On either side of a carrier's nose, one piece ties three things together: the flat hull front, a 40 mm square frame post that rises above it from 310 mm height with its face in the same plane, and the bumper's supports. Heights are above ground and widths from the post's centre line: two M10 socket screws, with 16 mm heads, enter the hull at 250 mm, 36 mm to each side; a 40 mm square stay leaves forward at 345 mm; and a 30 mm square brace, sloping up at 30 degrees, starts at 252 mm. When the bumper is driven against a post off centre, one side is pressed with 12 kN and the other pulled with 4.4 kN. Make 80 a year.

All the joints lie in one plane, so a flat plate does the job. It is laser cut from 6.35 mm S235, and the outline costs nothing extra.

At the bottom it is 104 mm wide, which leaves 8 mm outside the screw heads. Between each head and the brace there are 13 mm for weld and key. Above the screws it narrows to 52 mm, 6 mm past the post and the stay on each side, as a ledge for their welds. It ends at 373 mm, 8 mm above the stay.

The pull is the case that bends it. If the two screws held all 4.4 kN, each would pull with 2.2 kN, 21 mm from the brace's edge: 46 N m, or 130 MPa if only the 53 mm height of the wide part carries it. That is well under yield.

The screw holes are 11 mm, to allow for a welded frame that is a little out of place. Corners are rounded to 6 mm, and the plate is coated with the frame.

CAD program (build123d, mm):

```python
"""Bumper pad. Ties a front post to the hull's nose, and carries stay and brace."""

from build123d import *

PLATE = 6.35
HEAVY = 9.53
FRAME_TUBE = (40, 40, 3, 5)
FRAME = FRAME_TUBE[0]
CLEAR = {3: 3.4, 4: 4.5, 5: 5.5, 6: 6.6, 8: 9, 10: 11, 12: 13.5, 20: 22}  # clearance holes by thread
HULL_TOP = 300
DECK_Z = HULL_TOP + HEAVY
PAD_W, PAD_LOW, PAD_BOLTS, PAD_BOLT_Z = 104, 222, 36, 250
BUMPER_Z = 345

neck, top = FRAME / 2 + 6, BUMPER_Z + FRAME / 2 + 8
with BuildPart() as pad:
    with BuildSketch() as outline:
        Polygon((-PAD_W / 2, PAD_LOW), (PAD_W / 2, PAD_LOW), (PAD_W / 2, PAD_BOLT_Z + 25), (neck, DECK_Z), (neck, top), (-neck, top), (-neck, DECK_Z), (-PAD_W / 2, PAD_BOLT_Z + 25), align=None)
        fillet(outline.vertices(), 6)
        with Locations((-PAD_BOLTS, PAD_BOLT_Z), (PAD_BOLTS, PAD_BOLT_Z)):
            Circle(CLEAR[10] / 2, mode=Mode.SUBTRACT)
    extrude(amount=PLATE)

result = pad.part
```
